Four charge lamps on a battery's circuit board have to show as four dots in the roof above. The lamps stand in a row 7.8 mm apart, with their tops at one level, which is the datum. The roof is 1.4 mm thick and falls along the row: its outside is 5.9 mm up over the first lamp and 5.3 over the fourth. It has a 1.85 mm hole over each lamp. In line with the row, round bosses about 4 mm across hang from the roof, 7 mm before the first lamp and 5.6 mm after the fourth. Whatever carries the light goes in from inside and stays put, in 50,000 packs a year. The circuit board follows it: it goes up off centre, slides 1.4 mm across the row to its place and is screwed against the roof's bosses.

Four loose pins would be slow to fit, so a bar joins them and all four go in at once. The piece is clear polycarbonate, moulded and bonded under the roof.

Above the bar, pins of 1.6 mm fill the 1.85 mm holes with room for small errors in pitch. Each is 0.2 mm shorter than the one before, so all four end flush with the falling roof. Below, feet of 2.2 mm reach down toward the lamps. They are wider than the pins, to catch more of the light. They are 2.1 mm long and end 0.3 mm above the lamps. At 2.4 mm they would touch, with no gap: a foot slightly too long would press on its lamp as the board is screwed up, and the lamps would scrape along the feet as the board slides over.

The bar is 4 mm wide and 1.4 thick, and lies 2.4 to 3.8 mm above the lamps, just under the roof's lowest part. It is 27.4 mm long, which fits between the two bosses. Some light will leak along it from a lit lamp to its neighbour; the dots' contrast has to be checked by eye. The mould parts at the bar's underside, and the gate is at its end, out of the light's path. Without draft, pins, feet and the bar's edges would scuff or stick in the steel: each has 1 degree, narrowing away from the parting, which takes less than 0.1 mm off the width of a foot's end.

The model, in CadQuery:

```python
"""Light guide. The lamps' tops, the datum, lie at z = 68.8, and the roof is toward +z; the row runs along +y from the first lamp at y = 39.5."""

from math import radians, tan
import cadquery as cq

CHARGE_LAMP_YS, CHARGE_LAMP_D = [39.5 + 7.8 * k for k in range(4)], 1.6
GUIDE_Z, CHARGE_LED_TOP = (71.2, 72.6), 68.8  # the light guide's bar
LAMP_GAP, GUIDE_DRAFT = 0.3, 1  # between feet and lamps; degrees, away from the parting at the bar's underside


def boss(at, d, z0, z1, lean):
    """A round boss, d across at z0, narrowing toward z1."""
    height = abs(z1 - z0)
    way = cq.Vector(0, 0, 1 if z1 > z0 else -1)
    return cq.Workplane(
        obj=cq.Solid.makeCone(d / 2, d / 2 - height * tan(radians(lean)), height, cq.Vector(*at, z0), way)
    )


y0, y1 = CHARGE_LAMP_YS[0], CHARGE_LAMP_YS[-1]
guide = (
    cq.Workplane("XY", origin=(0, (y0 + y1) / 2, GUIDE_Z[0]))
    .sketch()
    .rect(4, y1 - y0 + 4)
    .vertices()
    .fillet(1)
    .finalize()
    .extrude(GUIDE_Z[1] - GUIDE_Z[0], taper=GUIDE_DRAFT)
)
for k, y in enumerate(CHARGE_LAMP_YS):
    guide = guide.union(boss((0, y), CHARGE_LAMP_D, GUIDE_Z[1], 74.7 - 0.2 * k, GUIDE_DRAFT))
    guide = guide.union(boss((0, y), 2.2, GUIDE_Z[0], CHARGE_LED_TOP + LAMP_GAP, GUIDE_DRAFT))

result = guide
```
